This ring turns with a motor's shaft, clamps the bearing's inner ring and carries the encoder's glass disc. Heights are from the mounting plane, which the ring may not pass.
- Bearing: 30 mm bore, lower face at 11.5.
- Shaft: ends at 14.3 inside that bore, with six M2.5 threads on a 24.5 mm circle.
- Disc: 80 mm, bore 42.4, 1 thick, underside at 4.8; bonded, and centred before the glue sets. Glass grows about 9 millionths per kelvin.
- Rotary union, from below: 30 mm pilot, 3 long; three M3 on 36 mm. Its 4 mm hose runs up the middle.
- Fixed parts round it: a cover with a 43 mm hole, 1.9 to 2.8; a ring with a 43 mm bore from 6.5 to 8.5 and 38 above.
- 0 to 40 °C, 300 a year.

The disc decides the material. Ferritic 430 grows about 10 millionths per kelvin, close to glass; an austenitic grade grows about 17 and would strain the bond. The ring is turned, with spigot and disc land in one chucking, and the spigot is ground.

The disc lies on a flange 54 mm across and 1.3 thick, which gives a bond more than 5 mm wide. The neck is 42 mm, so the disc can be shifted 0.2 mm each way to centre its tracks.

The top face, 37 mm across, presses the bearing. The 30 mm spigot above it is 2.5 long and stops 0.3 below the shaft, so the screws pull on the bearing. Their 2.5 mm heads sit in the union's pocket, which is 6 deep and leaves 3.5 for the pilot. The neck starts 0.5 above the mounting plane and passes the fixed parts at 0.5 mm all round, which shuts the disc's chamber without rubbing.

CAD program (OpenSCAD, mm):

```openscad
// Inner clamp ring; z = 0 is its lower face, 0.5 above the mounting plane.

$fn = 96;

PITCH_M3 = 0.5;
CLEAR_M2_5 = 2.9;
DRILL_POINT = 140;
EDGE = 0.4;
BEARING_D = 30;
BEARING_Z = 11.5;
SHOULDER_D = 37;
INNER_SPIGOT = 2.5;
INNER_CIRCLE = 24.5;
INNER_SCREWS = 6;
NECK_D = 42;
NECK_Z = 0.5;
NECK_H = 7.5;
// pilot and three M3 for the machine's rotary union
UNION_D = 30;
UNION_DEPTH = 6;
UNION_CIRCLE = 36;
UNION_THREAD = 4.5;
INNER_CLAMP_T = BEARING_Z - NECK_Z;
BORE_D = 19;
DISC_Z = 4.8;
// the flange that the disc is bonded to
LAND_D = 54;
LAND_T = 1.3;
eps = 0.01;

function polar(r, angle) = [r * cos(angle), r * sin(angle)];

function circle_of(d, count, start = 0) =
    [for (i = [0 : count - 1]) polar(d / 2, start + 360 * i / count)];

INNER_HOLES = circle_of(INNER_CIRCLE, INNER_SCREWS);
UNION_HOLES = circle_of(UNION_CIRCLE, 3, 30);
LAND_Z = DISC_Z - NECK_Z;

// diameter, height, chamfer
INNER_CLAMP_SECTION = [
    [UNION_D, 0, EDGE],
    [NECK_D, 0, EDGE],
    [NECK_D, LAND_Z - LAND_T, 0],
    [LAND_D, LAND_Z - LAND_T, EDGE],
    [LAND_D, LAND_Z, 0],
    [NECK_D, LAND_Z, 0],
    [NECK_D, NECK_H, EDGE],
    [SHOULDER_D, NECK_H, 0],
    [SHOULDER_D, INNER_CLAMP_T, EDGE],
    [BEARING_D, INNER_CLAMP_T, 0],
    [BEARING_D, INNER_CLAMP_T + INNER_SPIGOT, EDGE],
    [BORE_D, INNER_CLAMP_T + INNER_SPIGOT, EDGE],
    [BORE_D, UNION_DEPTH, EDGE],
    [UNION_D, UNION_DEPTH, 0]
];

function toward(p, q, distance) = p + distance * (q - p) / norm(q - p);

module turned(section) {
    n = len(section);
    corners = [for (s = section) [s[0] / 2, s[1]]];
    rotate_extrude()
        polygon([
            for (i = [0 : n - 1])
                let (size = section[i][2], p = corners[i])
                    each size > 0
                        ? [toward(p, corners[(i + n - 1) % n], size),
                           toward(p, corners[(i + 1) % n], size)]
                        : [p]
        ]);
}

// A blind hole with its drill point, from z = 0 down.
module drilled(d, depth) {
    point = d / 2 / tan(DRILL_POINT / 2);
    turned([[0, -depth - point, 0], [d, -depth, 0], [d, eps, 0], [0, eps, 0]]);
}

// A blind thread, drilled two pitches deeper.
module tapped(size, pitch, depth) {
    drilled(size - pitch, depth + 2 * pitch);
    translate([0, 0, -depth])
        cylinder(d = size, h = depth + eps);
}

difference() {
    turned(INNER_CLAMP_SECTION);
    for (p = INNER_HOLES)
        translate([p[0], p[1], -eps])
            cylinder(d = CLEAR_M2_5, h = INNER_CLAMP_T + INNER_SPIGOT + 2 * eps);
    for (p = UNION_HOLES)
        translate([p[0], p[1], 0])
            rotate([180, 0, 0])
                tapped(3, PITCH_M3, UNION_THREAD);
}
```
